Outside the rear wall of the robot's cabinet, a long antenna beam needs a support under it. Design that support.

Take the cabinet's middle plane as y = 0. The wall is 1.5 mm sheet. Three M6 screws come through it at y = -300, 0 and 300, and 6 mm spacers keep the support off it. The antenna beam is 30 mm wide and lies on top, its underside 15 mm above the wall's screws and its middle 21 mm from the wall. Two M6 screws come down through it at y = -380 and 380. Positions along y should allow some shift at assembly.

A worker may lean on the antenna beam's end, at y = 795, with 200 N. The place is humid and often wet. One per robot, 20 a year.

Screws arrive from two directions at right angles, and their places should shift. A 30 x 30 profile with a slot on every side takes slot nuts for both, and needs no drilling at all.

The length is 830 mm. It leaves 35 mm beyond each upper screw, room for the 16 mm nut and an end cap's plug.

The antenna beam lies flat on the support, and the two share the bending. The worst lies at the wall screw at 300. Even if the support took it all, that would be 200 N x 495 mm = 99 N m. With a section modulus of about 2,500 mm³ that is 40 MPa, against a yield of some 170 MPa, so the light profile is ample. 6063 aluminium, anodised, stands the damp. The work is one saw cut at each end.

The part in FreeCAD (millimetres):

```python
"""Low beam. It is drawn along z from 0; z = 415 is the cabinet's middle plane, y = 0 in the brief."""

import FreeCAD as App
import Part
from FreeCAD import Vector

PROFILE = 30
SLOT_DEPTH = 9
LOW_BEAM_LENGTH = 830
Z = Vector(0, 0, 1)


def profile_section():
    """30 x 30 aluminium profile with 8 mm slots: outline and core hole."""
    h = PROFILE / 2
    side = [(h - 1, h), (4, h), (4, h - 2.2), (8.2, h - 2.2), (8.2, h - 5), (4.5, h - SLOT_DEPTH), (-4.5, h - SLOT_DEPTH), (-8.2, h - 5), (-8.2, h - 2.2), (-4, h - 2.2), (-4, h), (1 - h, h)]
    return [App.Rotation(Z, 90 * k).multVec(Vector(x, y, 0)) for k in range(4) for x, y in side], 6.8


length = LOW_BEAM_LENGTH

outline, core = profile_section()
bar = Part.Face(Part.makePolygon(outline + outline[:1])).extrude(Z * length)
bar = bar.cut(Part.makeCylinder(core / 2, length))

result = bar
Part.show(result)
```
